- Carries a road wheel of a small robot on a fixed axle, and turns a toothed pulley beside the body.
- Datum: the body wall's outer face, measured outward along the axle.
- Two sealed bearings, 17 x 26 x 5, centred at 21.5 and 44.5. The axle is 19 mm thick inboard of 19.
- Pulley: from 6.5 to 16.5, bore 26.2 with two flats 24.2 apart.
- Wheel flange: meets the hub at 49.5, 44 mm across, four M3 screws on a 36 mm circle. Its 25.95 mm spigot reaches in to 47.1.
- Wheel's middle plane at 61.5, tyre radius 77.5. Load 32 N down and 32 N sideways; torque 2.0 N m. The pulley's belt pulls 110 N at 11.8.
- Mud and water. 400 a year.

The wheel overhangs both bearings. The outer one takes 32 x 40/23 + 32 x 77.5/23 = 163 N from the wheel, so the two seats must be in line. I turn both in one chucking, as a single 25.985 mm bore open to the outer end. The same bore centres the flange's spigot.

At the inner end a shoulder of 24 mm bore touches only the bearing's outer ring. Beyond it the bore narrows to 19.8 mm and clears the 19 mm axle by 0.4 mm all round.

The body is 30 mm across, which leaves 2 mm round the bearings. A 44 x 5 mm flange takes four M3 threads. The neck is 26 mm, with two milled flats 24 mm apart that drive the pulley without a key.

6061-T6 turns well and is anodised against mud. The 25.985 mm bore is masked for this: a coat of 0.025 mm grows by half its thickness on each side and would narrow the bore to 25.96 mm. That is below the 25.972 mm that N7 allows, and leaves the spigot only 0.01 mm of play.

CAD program (build123d, mm):

```python
"""Hub."""

from math import cos, radians, sin
from build123d import *

X, Y, Z = Vector(1, 0, 0), Vector(0, 1, 0), Vector(0, 0, 1)
PLATE_LIP = 2
SEAT_PRESS = 0.015
HUB_BEARING = (17, 26, 5)
HUB_SEATS = (19, 42)
HUB_D = 30
HUB_SEAT_D = 26
HUB_SEAT_AF = 24
HUB_NECK_Z = 6.5
HUB_BODY_Z = 16.5
HUB_FACE_Z = 49.5
HUB_BORE, HUB_FLANGE_D, HUB_FLANGE_T, HUB_PCD = 19.8, 44, 5, 36
HUB_SCREWS = [(HUB_PCD / 2 * cos(radians(a)), HUB_PCD / 2 * sin(radians(a))) for a in (45, 135, 225, 315)]


def outline(*corners):
    """A closed sketch through corners (u, v) or (u, v, radius)."""
    with BuildSketch() as sketch:
        points = [c[:2] for c in corners]
        area = sum(a[0] * b[1] - b[0] * a[1] for a, b in zip(points, points[1:] + points[:1]))
        Polygon(*(points if area > 0 else points[::-1]), align=None)
        for corner in corners:
            if len(corner) > 2:
                fillet(sketch.vertices().sort_by_distance(corner[:2])[0], corner[2])
    return sketch.sketch


def rect(u, v, r=0):
    """A rectangle from u[0] to u[1] and v[0] to v[1], with corner radius r."""
    return outline(*[(a, b, r) if r else (a, b) for a, b in ((u[0], v[0]), (u[1], v[0]), (u[1], v[1]), (u[0], v[1]))])


def circles(places, d):
    with BuildSketch() as sketch:
        with Locations(*places):
            Circle(d / 2)
    return sketch.sketch


def pad(axis, span, sketch, mode=Mode.ADD):
    """Extrudes a sketch along an axis from span[0] to span[1]. It is drawn in (y, z), (x, z) or (x, y)."""
    plane = {"x": Plane.YZ.offset(span[0]), "y": Plane.XZ.offset(-span[0]), "z": Plane.XY.offset(span[0])}[axis]
    extrude(plane * sketch, amount=span[1] - span[0], dir={"x": X, "y": Y, "z": Z}[axis], mode=mode)


def cut(axis, span, sketch):
    pad(axis, span, sketch, Mode.SUBTRACT)


def turned(*profile, mode=Mode.ADD, at=Location()):
    """Revolves a profile of (radius, z) about the z axis."""
    revolve(at * (Plane.XZ * outline(*profile)), axis=Axis.Z.located(at), mode=mode)


seat, lip, flange = (HUB_BEARING[1] - SEAT_PRESS) / 2, (HUB_BEARING[1] - PLATE_LIP) / 2, HUB_FACE_Z - HUB_FLANGE_T
with BuildPart() as hub:
    turned((0, HUB_NECK_Z), (HUB_SEAT_D / 2 - 0.5, HUB_NECK_Z), (HUB_SEAT_D / 2, HUB_NECK_Z + 0.5), (HUB_SEAT_D / 2, HUB_BODY_Z), (HUB_D / 2 - 0.5, HUB_BODY_Z), (HUB_D / 2, HUB_BODY_Z + 0.5),
           (HUB_D / 2, flange), (HUB_FLANGE_D / 2, flange), (HUB_FLANGE_D / 2, HUB_FACE_Z), (0, HUB_FACE_Z))
    # one N7 bore takes both bearings; its shoulder touches only the outer ring
    turned((0, 0), (HUB_BORE / 2, 0), (HUB_BORE / 2, HUB_SEATS[0] - 0.5), (lip, HUB_SEATS[0] - 0.5), (lip, HUB_SEATS[0]), (seat, HUB_SEATS[0]), (seat, HUB_FACE_Z - 0.4), (seat + 0.4, HUB_FACE_Z), (0, HUB_FACE_Z),
           mode=Mode.SUBTRACT)
    cut("z", (HUB_NECK_Z, HUB_BODY_Z), circles([(0, 0)], HUB_D) - rect((-HUB_SEAT_AF / 2, HUB_SEAT_AF / 2), (-HUB_D, HUB_D)))  # flats drive the pulley
    cut("z", (flange, HUB_FACE_Z), circles(HUB_SCREWS, 3))

result = hub.part
```
